Six microphones in a delivery robot listen through 1.5 mm ports in its top cover, in a straight row at 32 mm pitch. They sit on an FR4 circuit board, 18 mm wide and 1.6 mm thick, held 4.3 mm below the cover by two posts, 5.4 mm thick and 96 mm to each side of the row's middle, and hear through holes in the board. This part fills the gap, so that each port leads to its own microphone only and sound from a loudspeaker inside the cover stays out. It must hold itself to the cover while the board is fitted from below. Yearly need is 2,000.

One strip for all six ports is quicker to place than six rings, and keeps its holes at the right pitch. Soft self-adhesive foam seals at a low pressure, and a simple die cuts outline and holes together.

The foam is 6 mm thick and is squeezed to 4.3 mm, or 28%, at the posts. At 10 kPa, usual for soft foam, its 2,595 mm² push with 26 N. With posts at the board's ends alone, 2.5 N spread over the 192 mm between them would already bow the board by the whole 1.7 mm of squeeze, or 12 N if its ends were held rigidly, so the middle ports would lose most or all of their seal. The cover's designer is therefore asked for two more posts like those at the ends, 32 mm to each side of the row's middle, and the board's designer for a 2.7 mm hole and a screw at each; the strip has a 9 mm hole round each. Over the 64 mm that then lie between posts the board bows by only about 0.25 mm, and the foam stays squeezed by 24%. The ports' holes are 5 mm, which leaves 1.75 mm round each port for misplacement and for foam that bulges inward.

At 16 mm the strip is 1 mm narrower than the board on each side and leaves 5.5 mm of foam beside each port's hole, and 3.5 mm beside those for the new posts; between neighbouring ports' holes there are 27 mm, or 9 mm on each side of a new post's hole where one comes between them. Its length of 178 mm ends about 4 mm short of the end posts, and its 9 mm holes clear the new ones by 1.8 mm all round, so it can't ride up on them and hold the board off.

The model, in FreeCAD:

```python
"""Microphone gasket."""

import FreeCAD as App
import Part
from FreeCAD import Vector

MIC_PITCH = 32


def holes(points, diameter, depth):
    return [Part.makeCylinder(diameter / 2, depth, Vector(x, y, 0)) for x, y in points]


MIC_PORTS = [(k * MIC_PITCH / 2, 0) for k in range(-5, 6, 2)]
GASKET, GASKET_T, GASKET_HOLE = ((5 * MIC_PITCH + 18, 16), 3), 6, 5
INNER_POSTS, POST_HOLE = [(s * MIC_PITCH, 0) for s in (1, -1)], 9  # posts between the ports, which keep the board from bowing


def make_microphone_gasket():
    """Foam that leads each port in the cap to its own microphone; at its posts the board squeezes it by over a quarter."""
    (width, height), radius = GASKET
    gasket = Part.makeBox(width, height, GASKET_T, Vector(-width / 2, -height / 2, 0))
    corners = [e for e in gasket.Edges if e.BoundBox.ZLength > GASKET_T / 2]
    gasket = gasket.makeFillet(radius, corners)
    gasket = gasket.cut(holes(MIC_PORTS, GASKET_HOLE, GASKET_T))
    gasket = gasket.cut(holes(INNER_POSTS, POST_HOLE, GASKET_T))
    return gasket


result = make_microphone_gasket()
Part.show(result)
```
